- Turns the pull on a drill press's feed handles into 80 mm of quill travel, in less than one turn, because a depth ring turns with it.
- Datum: the plane through the quill's axis; plus is the handle side.
- Quill: module 1.5 rack, pitch line 14.25 mm from the shaft's axis, teeth 16 mm wide there and 23 mm at the root.
- Cast-iron head: bore 32 mm from +44.5 to -26.1, then 16 mm to -44.5. The shaft goes in from the handle side.
- Handle hub: bore 20 mm, from +45 to +89, with a 5 mm cross pin at +83.
- Return spring: 12 x 1 mm strip from -45.3 to -57.3, its inner end straight across the axis, coils 16 mm inside.
- Spring cup: 12.3 mm hole, outer face at -59.5, then two M12 x 1.5 nuts to -71.6.
- Load: 1,000 N at the rack; spring 2.05 N m.
- 5,000 a year.

With 19 teeth the pitch radius is 14.25 mm, and 80 mm of travel takes 80 / 14.25 rad = 322 degrees. The tips measure 31.5 mm, so the pinion passes through the 32 mm bore and can be cut on the shaft itself.

The shaft is C45. Both journals and the pinion's blank are turned in one chucking, so they share an axis, and the teeth are hobbed. The pinion is 28 mm wide and covers the whole rack. Tooth bending is about 1,000 / (16 × 1.5 × 0.31) = 134 MPa.

Journals of 31.95 and 15.95 mm run directly in the cast iron. The step between the bores stops the shaft inward.

The hub's seat carries 14.25 + 2.05 = 16.3 N m. At the pin's hole that is 16,300 / 1,240 mm³ = 13 MPa.

At the far end a 1.2 mm slit runs in from the tip, through the thread, so the spring slides on endways and needs no screw.

The model, in build123d:

```python
"""Pinion shaft. The teeth are cut on the shaft; one points to -x. The far end is slit for the spring."""

import math
from build123d import *

PLAY = 0.05  # off the shaft, in a running fit
FEED_MODULE, FEED_TEETH, PINION_W = 1.5, 19, 28
FEED_R = FEED_MODULE * FEED_TEETH / 2
PINION_BACKLASH = 0.06
FEED_FACE = 44.5
FEED_BORE = 32
FEED_FAR_BORE = 16
FEED_SHOULDER = 26
HUB_BORE = 20
RING_FROM = 45
HUB_FACE = 94
HUB_PIN_Z = 83
BAR_START = 92.5
CUP_H = 15
CUP_T = 1.2
SPRING_T = 1
CUP_BACK = FEED_FACE + CUP_H
SPRING_FROM = FEED_FACE + 0.8
HUB_PIN_ANGLE = BAR_START + 170
HUB_PIN_D = 5
PINION_ENDS, PINION_NECK, PINION_SLIT, PINION_SLIT_Z = (-CUP_BACK - 15, HUB_FACE - 5.5), 22, SPRING_T + 0.2, 0.5 - SPRING_FROM
PINION_THREAD = 12
SPRING_ARBOR_D = 14
CUT = Mode.SUBTRACT
Z = Vector(0, 0, 1)


def polar(r, angle):
    return r * math.cos(math.radians(angle)), r * math.sin(math.radians(angle))


def tan(angle):
    return math.tan(math.radians(angle))


def outline(corners, plane=Plane.XY, grow=0):
    """A closed sketch through corners (u, v) or (u, v, radius), grown all round if asked."""
    points, ends = [Vector(c[0], c[1]) for c in corners], []
    for k, corner in enumerate(corners):
        p = points[k]
        a, b = (points[k - 1] - p).normalized(), (points[(k + 1) % len(points)] - p).normalized()
        if len(corner) == 2:
            ends.append((p, None, p))
        else:
            r, half = corner[2], math.acos(a.dot(b)) / 2
            ends.append((p + a * (r / math.tan(half)), p + (a + b).normalized() * (r / math.sin(half) - r), p + b * (r / math.tan(half))))
    with BuildSketch(plane) as sketch:
        with BuildLine():
            for (start, middle, end), following in zip(ends, ends[1:] + ends[:1]):
                if middle is not None:
                    ThreePointArc(start, middle, end)
                if (following[0] - end).length > 1e-5:
                    Line(end, following[0])
        make_face()
        if grow:
            offset(amount=grow, kind=Kind.INTERSECTION)
    return sketch.sketch


def turned(profile, at=(0, 0, 0), way=Z, mode=Mode.ADD):
    """Revolves a profile of (r, z) or (r, z, radius) about an axis."""
    frame = Plane(origin=at, z_dir=way)
    return revolve(outline(profile, Plane(frame.origin, frame.x_dir, -frame.y_dir)), Axis(at, way), mode=mode)


def block(x0, x1, y0, y1, z0, z1, mode=Mode.ADD):
    with Locations(((x0 + x1) / 2, (y0 + y1) / 2, (z0 + z1) / 2)):
        Box(abs(x1 - x0), abs(y1 - y0), abs(z1 - z0), mode=mode)


def boss(at, way, d, length, taper=0, mode=Mode.ADD):
    turned([(0, 0), (d / 2, 0), (d / 2 - length * tan(taper), length), (0, length)], at, way, mode)


def bore(at, way, d, depth):
    boss(at, way, d, depth, mode=CUT)


def gear_outline(module, teeth, pitch_d, backlash, plane=Plane.XY, start=0):
    """Involute teeth of 20 degrees, the first at the angle start."""
    r = pitch_d / 2
    base, root, tip = r * math.cos(math.radians(20)), r - 1.25 * module, r + module
    involute = lambda radius: math.tan(math.acos(base / radius)) - math.acos(base / radius)
    half = lambda radius: math.degrees(math.pi / 2 / teeth - backlash / pitch_d + involute(r) - involute(radius))
    radii = [base + (tip - base) * f for f in (0, 0.1, 0.3, 0.6, 1)]
    with BuildSketch(plane) as sketch:
        with BuildLine():
            for k in range(teeth):
                a, step = start + 360 * k / teeth, 360 / teeth
                for side in (-1, 1):
                    Line(polar(root, a + side * half(base)), polar(base, a + side * half(base)))
                    Spline(*[polar(radius, a + side * half(radius)) for radius in radii])
                ThreePointArc(polar(tip, a - half(tip)), polar(tip, a), polar(tip, a + half(tip)))
                ThreePointArc(polar(root, a + half(base)), polar(root, a + step / 2), polar(root, a + step - half(base)))
        make_face()
    return sketch.sketch


def pinion_blank():
    near, far, seat, neck, tip = (FEED_BORE - PLAY) / 2, (FEED_FAR_BORE - PLAY) / 2, (HUB_BORE - PLAY) / 2, PINION_NECK / 2, FEED_R + FEED_MODULE
    (end, nose), half, screw, arbor, step = PINION_ENDS, PINION_W / 2, PINION_THREAD / 2, SPRING_ARBOR_D / 2, 1 - CUP_BACK + CUP_T
    with BuildPart() as blank:
        turned([(0, end), (screw - 1, end), (screw, end + 1), (screw, step), (arbor, step), (arbor, -FEED_FACE), (far, 1 - FEED_FACE), (far, -FEED_SHOULDER), (neck, -FEED_SHOULDER),
                (neck, -half), (tip, -half), (tip, half), (neck, half),
                (neck, FEED_SHOULDER), (near - 0.2, FEED_SHOULDER), (near, FEED_SHOULDER + 1), (near, RING_FROM), (seat, RING_FROM), (seat, nose - 1), (seat - 1, nose), (0, nose)])
    return blank.part


with BuildPart() as gaps:
    Cylinder(FEED_BORE, PINION_W)
    extrude(gear_outline(FEED_MODULE, FEED_TEETH, 2 * FEED_R, PINION_BACKLASH, start=180), PINION_W / 2, both=True, mode=CUT)
with BuildPart() as shaft:
    add(pinion_blank())
    add(gaps.part, mode=CUT)
    block(-FEED_R, FEED_R, -PINION_SLIT / 2, PINION_SLIT / 2, PINION_ENDS[0], PINION_SLIT_Z, CUT)
    bore((*polar(HUB_BORE, HUB_PIN_ANGLE), HUB_PIN_Z), (*polar(-1, HUB_PIN_ANGLE), 0), HUB_PIN_D, 2 * HUB_BORE)

result = shaft.part
```
